A desktop robot picks up steel blanks with a magnet in a small brass ferrule. The holder links that ferrule to the robot's wrist. Datum: the wrist axis, with the tool plumb.

- It fits on a 4 mm square tang that leans 10° forward going down. The tang's centreline runs from 1.4 mm behind and 12.4 mm below the axis to 2.3 mm ahead and 33.1 mm below. One rear corner is bevelled by 1.5 mm. At its upper end a shoulder stands out 2 mm in front, and stops the holder.
- The ferrule stands plumb, 18.5 mm ahead and 6.5 mm to the bevel's side of the tang. Its spigot is 7 mm across and 6.5 mm long, under a 9.5 mm shoulder. Its lower end is 45.5 mm below the axis.
- To drop a blank, the robot presses the holder's front lower rim on it with 1 N and rolls over that rim. This prises off the magnet, which pulls with about 2.4 N at the ferrule's centre.
- It comes off by hand, and goes back one way only.
- Within 28 mm of the axis, keep 6 mm either side of the tang's centre.
- One, for indoor use.

The tang slants, the ferrule is plumb, and the two are offset in two directions. Printed in PA12 powder, this is one piece and needs no supports.

The body is 9 mm wide. Its socket is 4.5 mm square, with one corner filled to match the tang's bevel, so it can't go on turned round. The walls are 2.25 mm at the sides and 2.5 mm in front. The rear wall is 4.5 mm thick, because two 4 mm holes there take threaded inserts for hand screws, 10 mm apart, which press the tang on the front wall.

A toe 6 mm wide and 5 mm thick reaches out to the ring. Pressing with 1 N on the front rim, 18.5 mm from the toe's root, and prising off the magnet's 2.4 N, 5.5 mm behind that rim, bends it with (18.5 + 2.4 × 5.5) / 25 = 1.3 MPa.

The ring is 11 mm across and 6.5 mm high, as long as the spigot, so both end flush. Its 7.4 mm bore leaves room for glue.

The model, in build123d:

```python
"""Tool holder. Slides on the tang, which the thumb screw and the knob press on the socket's front wall; its toe carries the ring.

Drawn with the wrist axis along z, x ahead and y up. The tang's centre lies at z = -1, and its bevel toward +z.
"""

from build123d import *

BOARD = 6
LEAD_IN = 0.4
PRINT_PLAY = 0.5
GLUE_GAP = 0.1
MICRO_EAR_Z = 16
MICRO_HORN_TOP = 31
FORK = 46
SIDE_BLOCK_T = 7
RAIL_OUT = FORK / 2 - SIDE_BLOCK_T
RAIL_IN = RAIL_OUT - BOARD
MICRO_Y = RAIL_IN + MICRO_EAR_Z
STEM_Y = MICRO_Y - MICRO_HORN_TOP
TOOL_SLANT, TOOL_Y, TOOL_BEVEL = 10, -4, 1
TANG, TANG_X, TANG_END = 4, -3.5, 33
SOCKET_KEY = 1.8
HOLDER_W, HOLDER_FRONT, HOLDER_BACK, HOLDER_WAIST = 9, 1, -10.5, -7.5
HOLDER_TOP, HOLDER_KNEE, HOLDER_HEEL = 12, (31, 34), (44.5, 43)
THUMB_AT = 17
KNOB_AT = 27
INSERT_D = 4
RING_X, RING_Y, RING_D, RING_H, TOOL_FACE = 18.5, -10.5, 11, 6.5, 45.5
TOE_W, TOE_SPAN, TOE_ROOT = 6, (1, 6), (5.5, -5.5)
SPIGOT_D = 7
UP = (Align.CENTER, Align.CENTER, Align.MIN)


def near(sketch, *points):
    return [sketch.vertices().sort_by_distance((*p, 0))[0] for p in points]


SLANT = Plane.XY.offset(STEM_Y - TOOL_Y).rotated((0, 0, TOOL_SLANT))
PLUMB = Plane((RING_X, -TOOL_FACE, STEM_Y - RING_Y), x_dir=(1, 0, 0), z_dir=(0, 1, 0))
MOUTH = Plane(SLANT.from_local_coords((TANG_X, -HOLDER_TOP, 0)), x_dir=SLANT.x_dir, z_dir=-SLANT.y_dir)


def keyed(size, key):
    """A square with a bevelled rear corner; its front side lies on the tang's."""
    with BuildSketch() as section:
        with Locations(((TANG - size) / 2, 0)):
            Rectangle(size, size)
        chamfer(near(section, (-size, size)), key)
    return section.sketch


back = Plane(SLANT.from_local_coords((HOLDER_BACK, 0, 0)), x_dir=-SLANT.y_dir, z_dir=-SLANT.x_dir)
root = Vector(TOE_ROOT[0] - RING_X, TOE_ROOT[1] - RING_Y)
socket = MOUTH * keyed(TANG + PRINT_PLAY, SOCKET_KEY)
with BuildPart() as holder:
    with BuildSketch(SLANT):
        Polygon((HOLDER_FRONT, -HOLDER_TOP), (HOLDER_BACK, -HOLDER_TOP), (HOLDER_BACK, -HOLDER_KNEE[0]), (HOLDER_WAIST, -HOLDER_KNEE[1]),
                (HOLDER_WAIST, -HOLDER_HEEL[0]), (TANG_X - 1, -HOLDER_HEEL[0]), (HOLDER_FRONT, -HOLDER_HEEL[1]), align=None)
    extrude(amount=HOLDER_W / 2, both=True)
    chamfer([e for face in holder.faces().filter_by(Axis.Z) for e in face.edges()], TOOL_BEVEL)
    with BuildSketch(PLUMB.offset(TOE_SPAN[0])):
        SlotCenterPoint(root / 2, root, TOE_W)
    extrude(amount=TOE_SPAN[1] - TOE_SPAN[0])
    with Locations(PLUMB):
        Cylinder(RING_D / 2, RING_H, align=UP)
    with Locations(PLUMB.offset(RING_H)):
        CounterSinkHole(SPIGOT_D / 2 + 2 * GLUE_GAP, SPIGOT_D / 2 + 2 * GLUE_GAP + LEAD_IN, RING_H, 90)
    extrude(socket, TANG_END - HOLDER_TOP + 1, MOUTH.z_dir, mode=Mode.SUBTRACT)
    chamfer(holder.faces().filter_by(MOUTH).sort_by_distance(MOUTH.origin)[0].inner_wires()[0].edges(), LEAD_IN)
    with Locations(back), Locations((THUMB_AT, 0), (KNOB_AT, 0)):
        Hole(INSERT_D / 2, TANG_X - HOLDER_BACK)

result = holder.part
```
